This cover closes the palm of a robot's right hand, 250 a year. Positions are from the wrist axis, out / across toward the thumb, and heights from the hand's middle plane: a flat metal frame has its palm face at 9 mm, with M2 threads at 104/0 and 66/-15 and finger screws whose heads, 3.8 mm across, stand 2 mm proud of it, two behind each knuckle. The cover meets the hand's back at height 4 mm, where that is 36 mm wide at 44 mm out and 78 mm wide at 112 mm. The thumb swings through 85 degrees about an axis along the hand, 15 across at height 14, leaning 66 degrees away from it, and must never touch the cover; held objects press on the palm. Under the cover lie the thumb's servo, which stands on the frame from 80 to 98 out and 7 to 23 across, up to height 19, and the thumb's hub, 12 mm thick, about the swing axis from 61 to 79.5 out.

The thumb's sweep shapes this cover. Beyond 5.8 mm toward the thumb I cut everything away except what lies inside a cone about the swing axis, 66 degrees from axis to flank, with its point 78 mm from the wrist. The thumb itself would pass outside a cone from 72 mm too, but its hub would turn under the skin's free edge with only 0.6 mm between, and a firm grip can bend the thin wall so far. From 78 mm, the skin begins 1.5 mm beyond the hub's end. The result is a lopsided hollow piece. At 250 a year I print it in PA12 powder and paint it, without any tool.

The wall is 1.5 mm. The palm bulges to 18.6 mm above the joint with the back, and its rim follows the back's width, so the two skins run on into each other.

Two bosses, 6.4 mm across, stand on the metal frame, so a pressed object loads the frame and not the thin wall alone. M2x12 screws go down through them, and reach 3.2 mm into the 4 mm frame. Both heads are sunk in the palm. The one at 104/0 sets the depth of their seats, 17.8 mm high: the palm slopes down to the fingers there, and on a seat 0.8 mm higher the head would stand 0.3 mm proud of the skin in front; now it lies 0.4 mm under it. For the same slope the bosses end inside the wall, where a flat top would stand up to 0.7 mm proud. Small pockets, 4.8 mm wide, clear the heads of the finger screws.

CAD program (FreeCAD, mm):

```python
"""Right palm shell. The origin is on the wrist axis, in the hand's middle plane: X runs out to the fingers, Y is the height, Z runs across toward the thumb."""

import math
import FreeCAD as App
import Part
from FreeCAD import Vector

FINGER_PITCH = 20
KNUCKLES = [(121, 1.5, 6.5), (125, 0.5, 1.5), (125, -0.5, -1.5), (121, -1.5, -6.5)]  # x, pitches toward the thumb, splay
ROOT_SCREWS = (-23, -15)
FRAME_Y = 5
FRAME = 4
THUMB_AT = (59, 14, 15)
THUMB_TILT = 66
PALM_SCREWS = [(104, 0), (66, -15)]
HAND_WALL = 1.5
HAND_SPLIT = 4
PALM_SEAT = 18.8
PALM_ROWS = [(44, 18, 13, 2.3), (51, 23.5, 16, 2.6), (64, 29.8, 18, 3), (80, 34.2, 18.6, 3.6), (96, 37, 18.4, 3.8),
             (104, 38, 17, 3.8), (112, 38.9, 12.5, 3.8)]
X, Y = Vector(1, 0, 0), Vector(0, 1, 0)


def arch_points(x, half, high, n, floor):
    """An arch across X from the floor up to high. n: 2 an ellipse, 6 nearly square."""
    points = []
    for k in range(401):
        t = k * math.pi / 400
        up = math.sin(t) ** (2 / n) if 0 < k < 400 else 0
        across = half * math.copysign(abs(math.cos(t)) ** (2 / n), math.cos(t))
        points.append(Vector(x, HAND_SPLIT + floor + (high - floor) * up, -across))
    return points


def fair_curve(fine, spans):
    """A spline of even spans along closely set points."""
    run = [0]
    for a, b in zip(fine, fine[1:]):
        run.append(run[-1] + (b - a).Length)
    points = [fine[0]]
    for k in range(1, spans):
        s = run[-1] * k / spans
        i = sum(r <= s for r in run) - 1
        points.append(fine[i] + (fine[i + 1] - fine[i]) * ((s - run[i]) / (run[i + 1] - run[i])))
    points.append(fine[-1])
    start, end = ((b - a).normalize() * (run[-1] / spans) for a, b in (fine[:2], fine[-2:]))

    # the tangents at the inner points that keep the curvature continuous
    ways, factors = [start], [0]
    for k in range(1, spans):
        factors.append(1 / (4 - factors[-1]))
        ways.append(((points[k + 1] - points[k - 1]) * 3 - ways[-1]) * factors[-1])
    ways.append(end)
    for k in range(spans - 1, 0, -1):
        ways[k] = ways[k] - ways[k + 1] * factors[k]

    poles = [points[0], points[0] + start * (1 / 3)]
    for k in range(1, spans):
        poles.append(points[k] * 2 - points[k + 1] + (ways[k] * 2 + ways[k + 1]) * (1 / 3))
    poles += [points[-1] - end * (1 / 3), points[-1]]
    curve = Part.BSplineCurve()
    curve.buildFromPolesMultsKnots(poles, [4] + [1] * (spans - 1) + [4], [float(k) for k in range(spans + 1)], False, 3)
    return curve.toShape()


def half_section(fine, spans=12):
    """An arch, closed along its floor."""
    return Part.Wire([fair_curve(fine, spans), Part.makeLine(fine[-1], fine[0])])


def even(rows, step=9):
    """Rows at even steps, on curves that pass through the given ones and never overshoot them."""
    rates = [[(v - u) / (b[0] - a[0]) for u, v in zip(a, b)] for a, b in zip(rows, rows[1:])]
    slopes = [rates[0], *([2 * p * q / (p + q) if p * q > 0 else 0 for p, q in zip(a, b)] for a, b in zip(rates, rates[1:])), rates[-1]]
    count, out = round((rows[-1][0] - rows[0][0]) / step), []
    for i in range(count + 1):
        x = rows[0][0] + (rows[-1][0] - rows[0][0]) * i / count
        k = min(sum(r[0] <= x for r in rows), len(rows) - 1) - 1
        h = rows[k + 1][0] - rows[k][0]
        t = (x - rows[k][0]) / h
        out.append([(1 + 2 * t) * (1 - t) ** 2 * a + t * (1 - t) ** 2 * h * p + t * t * (3 - 2 * t) * b + t * t * (t - 1) * h * q
                    for a, b, p, q in zip(rows[k], rows[k + 1], slopes[k], slopes[k + 1])])
    return out


FRAME_TOP = FRAME_Y + FRAME


def finger_screws():
    places = []
    for x, pitches, splay in KNUCKLES:
        knuckle = App.Placement(Vector(x, 0, pitches * FINGER_PITCH), App.Rotation(Y, -splay))
        places += [knuckle.multVec(Vector(u, FRAME_TOP, 0)) for u in ROOT_SCREWS]
    return places


def hand_body(rows, wall=0):
    """The palm of the hand, from the plane where it meets the back."""
    rows = even(rows, 6)
    if wall:
        rows[0][0] -= 1
        rows[-1][0] -= wall
    sections = [half_section(arch_points(x, half - wall, high - wall, n, -wall / 2)) for x, half, high, n in rows]
    return Part.makeLoft(sections, True, False, False, 8)


x, y, z = THUMB_AT
# the cone's point lies so far out that the skin begins beyond the thumb's hub
sweep = Part.Face(Part.makePolygon([
    Vector(x - 20, y, z),
    Vector(x - 20, y - 60, z),
    Vector(x + 19 + 60 / math.tan(math.radians(THUMB_TILT)), y - 60, z),
    Vector(x + 19, y, z),
    Vector(x - 20, y, z),
])).revolve(Vector(x, y, z), X, 360)
sweep = sweep.common(Part.makeBox(100, 60, 60 - 5.8, Vector(30, 0, 5.8)))
half_way = hand_body(PALM_ROWS, HAND_WALL / 2)

palm = hand_body(PALM_ROWS)
palm = palm.cut(hand_body(PALM_ROWS, HAND_WALL))
palm = palm.cut(sweep)
palm = palm.cut(Part.makeBox(7, FRAME_TOP + 0.2, 72, Vector(108, 0, -36)))
for place in finger_screws():
    palm = palm.cut(Part.makeCylinder(4.8 / 2, 1 + 2.1, place - Y, Y))
for u, v in PALM_SCREWS:
    post = Part.makeCylinder(3.2, PALM_SEAT + 5 - FRAME_TOP, Vector(u, FRAME_TOP, v), Y)
    palm = palm.fuse(post.common(half_way))  # ends inside the wall
palm = palm.removeSplitter()
for u, v in PALM_SCREWS:
    palm = palm.cut(Part.makeCylinder(2.1, 5, Vector(u, PALM_SEAT - 1, v), Y))
    palm = palm.cut(Part.makeCylinder(1.2, 12, Vector(u, PALM_SEAT - 1 - 12, v), Y))

result = palm
Part.show(result)
```
